A camera post of 34 mm diameter is clamped in a dolly's hub by a slit collet, which this ring nut pushes into its cone by hand. Heights are from the base of the socket: its nose has an M46 × 1.5 thread from 16 to 44 mm, and the collet stands out of it to 56 mm, with a top face from 36.5 to 40.4 mm in diameter. A hand grip with a 50.2 mm bore is bonded round the nut, and its inner shoulder rests on the nut's top at 59 mm. The post carries 150 N outdoors, and 240 nuts are needed a year.

The nut has to pull on the thread and push on the collet while the post passes through, so it is a threaded sleeve with an inward lip. I turn it from 6061 bar and anodise it. The lip is 3 mm thick with a 37 mm bore: it clears the post by 1.5 mm all round and still covers 1.7 mm of the collet's face.

Below the lip a 42 mm counterbore leaves the collet 0.8 mm of room a side. Then comes a relief of 46.6 mm, 4 mm long, where the threading tool runs out. The thread is 25 mm long, of which 22 mm engage at the start of clamping. The outside is 50 mm, which leaves a glue line in the grip and 2 mm of wall over the thread. The lower end stops at 22 mm, so the nut can still go down as it tightens.

The part in build123d (millimetres):

```python
"""Collar nut."""

from functools import cache
from build123d import *

LEAD = 0.4  # lead-in chamfer of seats and shaft ends
NOSE_D = 46
COLLET_Z = (39, 56)
NUT_D, NUT_Z, NUT_THREAD_END = 50, (22, 59), 47


def polygon(*points, plane=Plane.XY):
    with BuildSketch(plane) as sketch:
        with BuildLine():
            Polyline(*points, close=True)
        make_face()
    return sketch.sketch


def half_section(*points):
    """(radius, z) corners of a piece that is turned about z."""
    return polygon(*points, plane=Plane.XZ)


@cache
def make_collar_nut():
    r, thread, (z0, z1) = NUT_D / 2, NOSE_D / 2, NUT_Z
    with BuildPart() as nut:
        revolve(half_section((thread, z0), (r, z0), (r, z1 - LEAD), (r - LEAD, z1), (18.5, z1), (18.5, COLLET_Z[1]), (21, COLLET_Z[1]),
                             (21, NUT_THREAD_END + 4), (thread + 0.3, NUT_THREAD_END + 4), (thread + 0.3, NUT_THREAD_END),
                             (thread, NUT_THREAD_END)), Axis.Z)
    return nut.part


result = make_collar_nut()
```
